Fingers and thumb of a child's prosthetic hand swing on fixed steel shafts of 5.96 mm. Each of the two pivots needs a bearing at both ends, the same part four times, so 1,200 a year.

The digits have 8 mm bores. At the finger pivot your part goes first through a finger 4 mm thick, then into a gear sector behind it, and has to hold the two in line. The sector is 9 mm wide and takes a bearing from each side. At the thumb it goes into a hub 17 mm wide.

The outer face of each digit lies 2.5 mm from the side plate. Fill that gap but for 0.15 mm, so the digit neither rubs nor wanders.

The load is up to 500 N on each bearing, with slow swings of about 33°. There is grease at assembly and then none for a long time.

Slow swings under load, with little grease, suit phosphor bronze on a steel shaft. I turn the bush from bar, with seat and bore finished in one chucking so that they are concentric.

The seat is 8.03 mm, a press fit in the 8 mm bores. It is 7 mm long: 4 mm through the finger and 3 mm into the sector, so the bush itself lines the two up. Two of them meet in the 9 mm sector with 3 mm to spare.

The flange is 2.35 mm thick, the 2.5 mm gap less the play. At 11.5 mm across it steadies the digit against the plate. The bore runs through the flange as well, so the shaft bears over about 9 mm. At 500 N this is 500 / (6 × 9) = 9 MPa, light for bronze. The 6 mm bore gives 0.04 mm of running play, less 0.01 to 0.02 mm once the bush is pressed in. Chamfers lead bush and shaft in.

CAD program (build123d, mm):

```python
"""Pivot bush. The flange stands on z = 0."""

from build123d import *

PRESS = 0.03
LEAD_IN = 0.3
STACK_PLAY = 0.15  # left between the flange and the side plate
PLATE_Y = 11
CORE_T = 4
FINGER_Y = 6.5
HUB_HALF = FINGER_Y + CORE_T / 2
PIVOT_D = 6
PIVOT_BUSH_D, PIVOT_BUSH_L, PIVOT_FLANGE_D = 8, 7, 11.5
PIVOT_FLANGE_T = PLATE_Y - HUB_HALF - STACK_PLAY


def section(*points):
    """A half section for revolving about z: (radius, z), or (radius, z, chamfer)."""
    spots, out = [Vector(p[0], 0, p[1]) for p in points], []
    for k, (p, spot) in enumerate(zip(points, spots)):
        out += [spot + (spots[n % len(spots)] - spot).normalized() * p[2] for n in (k - 1, k + 1)] if len(p) > 2 else [spot]
    return Face(Wire.make_polygon(out))


r = (PIVOT_BUSH_D + PRESS) / 2
with BuildPart() as bush:
    revolve(section((PIVOT_D / 2, -PIVOT_BUSH_L, LEAD_IN), (r, -PIVOT_BUSH_L, LEAD_IN), (r, 0), (PIVOT_FLANGE_D / 2, 0), (PIVOT_FLANGE_D / 2, PIVOT_FLANGE_T, LEAD_IN),
                    (PIVOT_D / 2, PIVOT_FLANGE_T, LEAD_IN)), Axis.Z)

result = bush.part
```
